The fixed outer gear of a small planetary stage, bonded in an aluminium housing. Datum: the face that the housing is screwed to, z inward along the axis. The housing's own face stands 0.2 mm off it, at z = 0.2.
- Housing bore: 50 mm, with its floor at z = 23. A bearing closes it at z = 8.
- Planets: three, 36 teeth, module 0.5, 20°, on a 13.5 mm radius round an 18-tooth sun. Their teeth span z = 12.65 to 18.65. One planet stands at 90°, with a tooth pointing outward.
- Two 3 mm pins stand in the housing wall at 0 and 180°, z = 21.3, and reach inward to radius 22.8. The ring slides in from the bearing's side.
- Torque: 14.5 N m peak, both ways. It must hold even if the bond fails.
- Greased; 40 a year.

Sun and planets fix the teeth: 18 + 2 x 36 = 90. The toothed band is 6.9 mm wide, so the planets' 6 mm always lie fully in mesh. Each mesh carries 14,500 / (3 x 22.5) = 215 N. Hardened and tempered 42CrMo4 takes that without a later hardening, which could distort so thin a ring.

Teeth are broached straight through. For that the bore on both sides of them is 46.6 mm, just wider than the tooth roots at 46.25, so the broach cuts only the band.

The outside is 49.96 mm, which leaves 0.04 for the adhesive. The bond alone is not trusted. Two notches, 3.1 mm wide and 3.4 deep, drop over the pins as the ring slides in, and each pin then takes about 300 N. The ring ends 0.2 mm short of the bearing, which keeps it on its pins.

The blank is turned from tube. The notches are milled first and locate the ring for broaching, so that a tooth space comes at 90°.

The model, in FreeCAD:

```python
"""Ring gear."""

import math
import FreeCAD as App
import Part
from FreeCAD import Vector

LEAD_IN = 0.3
GLUE = 0.04
CLAMP_GAP = 0.2  # left between the ring gear and the bearing
MODULE, SUN_TEETH, PLANET_TEETH, BACKLASH = 0.5, 18, 36, 0.04
RING_TEETH = SUN_TEETH + 2 * PLANET_TEETH
PLANET_ANGLES = (90, 210, 330)
GEAR_Z = (12.2, 19.1)
RING_D, RING_COLLAR = 50, 46.6
RING_NOTCH = (3.1, 3.4)
ROLLER = (30, 55, 10)
ROLLER_Z = -2
MAIN_Z = 23


def polar(radius, angle):
    return Vector(radius * math.cos(math.radians(angle)), radius * math.sin(math.radians(angle)), 0)


def broken(profile):
    """A lathe profile of (diameter, z) or (diameter, z, chamfer) as plain points in the XZ plane."""
    plain, out = [Vector(p[0] / 2, 0, p[1]) for p in profile], []
    for k, p in enumerate(profile):
        sides = (plain[k - 1], plain[(k + 1) % len(plain)]) if len(p) > 2 else ()
        out += [plain[k] + (q - plain[k]).normalize() * p[2] for q in sides] or [plain[k]]
    return out


def half_section(profile):
    points = broken(profile)
    return Part.Face(Part.makePolygon(points + points[:1]))


def flank(teeth, thicker, inner, outer):
    """Radius and half the tooth's angle along a 20 degree involute."""
    pitch, involute = MODULE * teeth / 2, lambda a: math.tan(a) - a
    base = pitch * math.cos(math.radians(20))
    half = math.pi / 2 / teeth + thicker / 2 / pitch + involute(math.radians(20))
    return [(r, math.degrees(half - involute(math.acos(base / r)))) for r in (inner, (inner + outer) / 2, outer)]


def gear_outline(teeth, thicker, root, tip, first):
    (r1, a1), (r2, a2), (r3, a3) = flank(teeth, thicker, MODULE * (teeth / 2 - root), MODULE * (teeth / 2 + tip))
    edges = []
    for at in (first + k * 360 / teeth for k in range(teeth)):
        edges += [
            Part.Arc(polar(r1, at - a1), polar(r2, at - a2), polar(r3, at - a3)).toShape(),
            Part.makeLine(polar(r3, at - a3), polar(r3, at + a3)),
            Part.Arc(polar(r3, at + a3), polar(r2, at + a2), polar(r1, at + a1)).toShape(),
            Part.makeLine(polar(r1, at + a1), polar(r1, at + 360 / teeth - a1)),
        ]
    return Part.Face(Part.Wire(edges))


ROLLER_TOP = ROLLER_Z + ROLLER[2]
RING_BORE, RING_FOOT = MODULE * (RING_TEETH - 2), ROLLER_TOP + CLAMP_GAP  # the roller bearing keeps the ring on its pins
RING_OUTSIDE = [(RING_D - GLUE, RING_FOOT, LEAD_IN), (RING_D - GLUE, MAIN_Z, 0.5)]
RING_INSIDE = [(RING_COLLAR, RING_FOOT), (RING_COLLAR, GEAR_Z[0]), (RING_BORE, GEAR_Z[0], LEAD_IN), (RING_BORE, GEAR_Z[1]), (RING_COLLAR, GEAR_Z[1]), (RING_COLLAR, MAIN_Z)]
RING_GAPS = dict(teeth=RING_TEETH, thicker=BACKLASH, root=1.1, tip=1.25, first=PLANET_ANGLES[0])

ring = half_section(RING_OUTSIDE + RING_INSIDE[::-1]).revolve(Vector(0, 0, 0), Vector(0, 0, 1), 360)
ring.rotate(Vector(0, 0, 0), Vector(0, 0, 1), 180 / RING_TEETH)  # puts the seam in a tooth gap, under the notch
ring = ring.cut(gear_outline(**RING_GAPS).extrude(Vector(0, 0, MAIN_Z)))
notch = Part.makeBox(2 * RING_D, RING_NOTCH[0], 2 * RING_NOTCH[1], Vector(-RING_D, -RING_NOTCH[0] / 2, MAIN_Z - RING_NOTCH[1]))
ring = ring.cut(notch).removeSplitter()

result = ring
Part.show(result)
```
